A cleaning robot rests its front on a small swivelling caster. This part holds the caster's roller and must ride up door thresholds.

- Datum: the swivel axis at floor level; y to the rear, z up.
- Roller: 18 mm across, 14 mm wide, on a 2.5 × 20 mm pin at y 6, z 9.
- The owner pulls roller and pin out downward by hand to remove hair.
- A 4 mm steel stem reaches down to z 19 and must stay fixed in this part.
- A thrust washer, 9 mm across, lies above it at z 27.5.
- The part turns in a round pocket 40 mm across at z 10, narrowing to 39.4 mm at z 28.
- Load: 5 N upward, and up to 30 N rearward from an edge. Thresholds arrive from the front with their edge up to 17.3 mm above the floor.
- 500,000 a year.

Thresholds shape the outside, hair the inside. The fork is a hollow skewed cone of ABS with 1.6 mm walls, injection moulded. Its leading flank rises at about 41° from z 4 to z 17.5, just above the highest edge. At its widest it is 38.4 mm, which still turns freely in the pocket.

The roller's pin bears on the tops and backs of two slots, so weight and drag go into solid cheeks. The front of each slot is a springy jaw, rooted at z 16. The throat is 2.2 mm wide, so the 2.5 mm pin must push each jaw aside by 0.3 mm. Over about 8 mm of free length and 1.8 mm of thickness that strains the plastic by 1.3%, which ABS stands at every cleaning.

The roller has about 0.6 mm of room at each side. The stem's bore is 3.94 mm and 8.5 mm deep, a press fit, in an 8 mm neck. An edge's 30 N bends its root to only 11 MPa.

CAD program (CadQuery, mm):

```python
"""Caster fork. The roller's pin snaps into two slots, and pulls out with the roller for cleaning. It bears on their tops and backs; their fronts are springy jaws."""

import cadquery as cq

DRAFT, DEEP = 1, 0.6  # degrees: usual, and on deep walls
LEAD_IN = 0.3
CASTER_R = 9
CASTER_TRAIL = 6
CASTER_ROOF = 28
CASTER_PIN = (2.5, 20)
JAW_T, JAW_ROOT, JAW_TIP = 1.8, 16, 5.6  # the jaws that keep the roller's pin in


def about(middle, width):
    return middle - width / 2, middle + width / 2


def drafted(xs, ys, z0, z1, r=0, draft=DRAFT):
    """A block that has its full size at z0 and narrows toward z1; r rounds its upright edges."""
    sketch = cq.Sketch().rect(xs[1] - xs[0], ys[1] - ys[0])
    if r:
        sketch = sketch.vertices().fillet(r)
    middle = (sum(xs) / 2, sum(ys) / 2, z0)
    return cq.Workplane("XY", origin=middle).placeSketch(sketch).extrude(z1 - z0, taper=draft)


def mirrored(body):
    """The body and its mirror image about the centre line."""
    return body.mirror("YZ", (0, 0, 0), union=True)


def caster_cone(inset=0):
    """Its long flank leads, and rides up a threshold until the roller takes over."""
    rings = [(CASTER_TRAIL, 2.5 + inset, 8 - 0.4 * inset), (0, 17.5 + 0.4 * inset, 19 - inset), (0, 22, 19.2 - inset)]
    wires = [cq.Wire.makeCircle(r, cq.Vector(0, y, z), cq.Vector(0, 0, 1)) for y, z, r in rings]
    return cq.Workplane(obj=cq.Solid.makeLoft(wires, True))


def jaw_windows():
    """The room in which the jaws bend."""
    return mirrored(drafted((6.5, 10.9), (CASTER_TRAIL - JAW_T - 3, CASTER_TRAIL + 0.2), 2.5, JAW_ROOT, draft=3))


top, (d, length) = CASTER_ROOF - 0.5, CASTER_PIN
way_in = [(CASTER_TRAIL + s * y, z) for s in (1, -1) for y, z in [(1.7, 0), (d / 2 - 0.15, CASTER_R - 1.2), (d / 2 - 0.15, CASTER_R)][::s]]
jaw = [(0.05, JAW_ROOT), (0.05 - JAW_T, JAW_ROOT), (0.25 - JAW_T, JAW_TIP), (-0.55, JAW_TIP), (0.25, CASTER_R - 1), (-0.02, CASTER_R)]

house = drafted((-9.4, 9.4), (CASTER_TRAIL - CASTER_R - 2.6, 24), 2.5, 20.6, r=3.6)
cheeks = drafted((-19, 19), about(CASTER_TRAIL, d + 3.2), 2.5, CASTER_R + 2.8)
boss = cq.Workplane("XY", origin=(0, 0, 20.6)).circle(4).extrude(top - 20.6, taper=DRAFT)

fork = (
    caster_cone()
    .cut(caster_cone(1.6))
    .union(house.intersect(caster_cone(0.8)))
    .union(cheeks.intersect(caster_cone(0.8)))
    .union(boss)
    .cut(drafted((-7.7, 7.7), about(CASTER_TRAIL, 2 * CASTER_R + 1.7), 2.5, 19, r=2))
    .cut(drafted((-20, 20), (-20, 20), 2.5, 4, draft=0))
    .cut(drafted((-7.7, 7.7), (CASTER_TRAIL, 24), 2.5, 15))
)
fork = fork.faces(">Z").workplane(origin=(0, 0, top)).cskHole(3.94, 3.94 + 2 * LEAD_IN, 90)

side_view = (
    cq.Workplane("YZ", origin=(-10, 0, 0))
    .polyline([(CASTER_TRAIL - d / 2 + y, z) for y, z in jaw])
    .close()
    .extrude(20)
)
jaws = mirrored(drafted((7.5, 9.1), (0, 10), JAW_ROOT, 2.5, draft=DEEP).intersect(side_view))
fork = fork.cut(jaw_windows()).union(jaws)

slots = cq.Workplane("YZ", origin=(-(length + 0.4) / 2, 0, 0))
pin_slots = (
    slots.moveTo(CASTER_TRAIL, CASTER_R)
    .circle((d + 0.04) / 2)
    .extrude(length + 0.4)
    .union(cq.Workplane(slots.plane).polyline(way_in).close().extrude(length + 0.4))
)
result = fork.cut(pin_slots)
```
